Between a press brake ram and a punch holder 150 mm wide and 27 mm deep lies a gap that this part fills and adjusts, carrying 150 kN. At nominal height the gap is 18.76 mm at mid width and grows to the right at 1:75; the part then stands 3 mm right of its mid travel, and it must travel 15 mm each way and still support the full width. Against its front stands a plate with sides at ±75 mm and slots for two M8 screws, centred ±37.5 mm from the middle and 10.5 mm below the ram face at mid travel; the operator must read height there in steps of 0.02 mm, in oil and dust, on 1,500 holders a year.

Supporting 150 mm of holder through 30 mm of travel takes a length of 180 mm. The slope follows the holder's 1:75, from 20 mm at the thick end to 17.6 mm at the thin one. At 1:75 the load can't push it out, as friction is many times larger.

A step of 0.02 mm is 1.5 mm of travel, which is easy to see. I engrave vee ticks 0.25 mm deep at that pitch on the front face, where they show beyond the plate's sides: twelve on the right for more height, eight on the left for less. The long tick on each side lines up at nominal height. The travel reaches +0.24 mm, and eleven ticks on the right would end at +0.20 mm, so a twelfth marks +0.22 mm, 1.5 mm from the thick end; the last step on either side shows by the wedge's end lying flush with the plate's side.

The two M8 threads are 14 mm deep in 18 mm blind holes. I mill the wedge from pre-hardened 42CrMo4 bar, grind the ram face and the slope, and blacken it.

The model, in CadQuery:

```python
"""Wedge."""

import cadquery as cq

WIDTH = 150
HEIGHT = 100  # from the punch's shoulder to the ram
DRILL_POINT = 0.3  # length of a drill's cone, in diameters
BODY_T = 27
M8 = 8
M8_CORE = 6.8
SLOT_PITCH = 75
SLOT_Y = 89.5
SLOTS = [(-SLOT_PITCH / 2, SLOT_Y), (SLOT_PITCH / 2, SLOT_Y)]
WEDGE_H = 20  # at the thick end
WEDGE_L, WEDGE_SLOPE = 180, 1 / 75
WEDGE_SET = 14  # to the right of its middle place
TICKS, TICK_PITCH, TICK_FIRST, TICK_MARGIN = 12, 1.5, 72, 2  # read at the mounting plate's right side: more height
LEFT_TICKS = 8  # read at its left side: less height
TICK_SHORT, TICK_LONG, TICK_DEPTH = 3.5, 6, 0.25
WEDGE_ZERO = WIDTH / 2 - TICK_FIRST  # both long ticks line up at HEIGHT, which trims from -0.16 to +0.24
WEDGE_TOP = HEIGHT - (WEDGE_SET - WEDGE_ZERO) * WEDGE_SLOPE
WEDGE_SCREW_Y = SLOT_Y - WEDGE_SET * WEDGE_SLOPE
WEDGE_HOLES = [(x, WEDGE_SCREW_Y - WEDGE_TOP) for x, _ in SLOTS]
WEDGE_THREAD_DEPTH, WEDGE_DRILL_DEPTH = 14, 18


def wedge_height(x):
    """The wedge's height at x from its middle."""
    return WEDGE_H - (WEDGE_L / 2 - x) * WEDGE_SLOPE


HALF = WIDTH / 2
WEDGE_OUTLINE = [(WEDGE_L / 2, 0), (-WEDGE_L / 2, 0), (-WEDGE_L / 2, -wedge_height(-WEDGE_L / 2)), (WEDGE_L / 2, -WEDGE_H)]
TICK_MARKS = [(way * (HALF + k * TICK_PITCH) - WEDGE_ZERO, TICK_SHORT if k else TICK_LONG)
              for way, count in ((1, TICKS), (-1, LEFT_TICKS)) for k in range(count)]

wedge = (
    cq.Workplane("XY")
    .polyline(WEDGE_OUTLINE)
    .close()
    .extrude(BODY_T)
    .faces(">Z")
    .workplane(origin=(0, 0, 0))
    .pushPoints(WEDGE_HOLES)
    .cboreHole(M8_CORE, M8, WEDGE_THREAD_DEPTH, WEDGE_DRILL_DEPTH)
)

drill_point = cq.Solid.makeCone(M8_CORE / 2, 0, DRILL_POINT * M8_CORE, dir=cq.Vector(0, 0, -1))
wedge = wedge.cut(
    cq.Workplane("XY", origin=(0, 0, BODY_T - WEDGE_DRILL_DEPTH))
    .pushPoints(WEDGE_HOLES)
    .eachpoint(lambda loc: drill_point.moved(loc))
)

for x, length in TICK_MARKS:  # engraved vees
    wedge = wedge.cut(
        cq.Workplane("XZ", origin=(x, -TICK_MARGIN, BODY_T))
        .polygon(4, 2 * TICK_DEPTH)
        .extrude(length)
    )

result = wedge
```
